This plate holds a porthole to the inner face of a cabin wall, over a 210 mm cut-out, with six of the boatyard's 5 mm countersunk screws, and carries the lid's hinge and two clamps; 2,000 a year, in salt air, at no more than 0.7 kg each. From the centre, with the hinge at the top, it is fixed round a 207 mm tube; the hinge's foot covers 84 mm across and 116 to 128 mm up, with toes out to 131 mm at 31 mm either side, and has 6 mm pegs, 2 mm long, 122 mm up and 35 mm either side. The clamp feet lie 120 degrees to each side of the hinge, 121.5 to 134 mm out and 26 mm wide, with like pegs 127.75 mm out and 9.45 mm either side of their centrelines; each may pull 1,250 N away from the wall, and the shut lid covers the middle 229 mm.

The feet decide the outside size. Their outermost corners lie 134.6 mm from the centre, so the plate is 270 mm across. It is laser cut from 3 mm stainless steel 316, with a 207.4 mm bore to slip over the tube.

Six 6.35 mm holes on a 249 mm circle straddle the hinge and clamps. Their countersinks are 10.3 mm wide and 2 mm deep, and end almost 5 mm outside the lid, so the screws can be reached with it shut. Their centres stay 10.5 mm from the plate's edge.

Six more holes of 6.2 mm take the pegs, which place hinge and clamps before welding. The pegs end 1 mm short of the back, and that room takes a plug weld.

The thickness is a compromise for mass. By estimate the plate may yield beside a clamp from about 1,000 N, below the 1,250 N asked, so this place must be tested.

CAD program (FreeCAD, mm):

```python
"""Flange."""

import math

import FreeCAD as App
import Part
from FreeCAD import Vector

PLATE_T = 3
FLANGE_D = 270
SPIGOT_D = 207
FLANGE_BORE = SPIGOT_D + 0.4
HOLES, HOLE_D, SINK_D = 6, 6.35, 10.3  # 1/4 in holes for the yard's 5 mm (No. 10) countersunk screws
FLANGE_PCD = 249
PEG_HOLE = 6.2
HINGE_Y = 122
HINGE_L = 84
EAR_L = 14
HINGE_PEGS = [Vector(side * (HINGE_L - EAR_L) / 2, 0, 0) for side in (-1, 1)]
CLAMP_R, CLAMP_ANGLES = 128.5, (210, 330)
CLEVIS_W, CLEVIS_GAP, CLEVIS_R, CLEVIS_HEEL = 26, 11.8, 5.5, 7
CLEVIS_PEGS = [Vector((CLEVIS_R - CLEVIS_HEEL) / 2, side * (CLEVIS_W + CLEVIS_GAP) / 4, 0) for side in (-1, 1)]
HINGE_ON_FLANGE = Vector(0, HINGE_Y, 0)
CLEVISES_ON_FLANGE = [
    App.Placement(Vector(0, 0, 0), App.Rotation(Vector(0, 0, 1), a))
    * App.Placement(Vector(CLAMP_R, 0, 0), App.Rotation())
    for a in CLAMP_ANGLES
]
PEG_PLACES = [HINGE_ON_FLANGE + p for p in HINGE_PEGS] + [
    c.multVec(p) for c in CLEVISES_ON_FLANGE for p in CLEVIS_PEGS
]


def screwed_ring(outside, bore, circle):
    ring = Part.makeCylinder(outside / 2, PLATE_T)
    cutters = [Part.makeCylinder(bore / 2, PLATE_T + 2, Vector(0, 0, -1))]
    for i in range(HOLES):
        a = math.radians(i * 360 / HOLES)
        x, y = circle / 2 * math.cos(a), circle / 2 * math.sin(a)
        hole = Part.makeCylinder(HOLE_D / 2, PLATE_T + 2, Vector(x, y, -1))
        sink = Part.makeCone(SINK_D / 2, 0, SINK_D / 2, Vector(x, y, PLATE_T), Vector(0, 0, -1))
        cutters += [hole, sink]
    return ring.cut(cutters)


flange = screwed_ring(FLANGE_D, FLANGE_BORE, FLANGE_PCD).cut(
    [Part.makeCylinder(PEG_HOLE / 2, PLATE_T + 2, p - Vector(0, 0, 1)) for p in PEG_PLACES]
)

result = flange.removeSplitter()
Part.show(result)
```
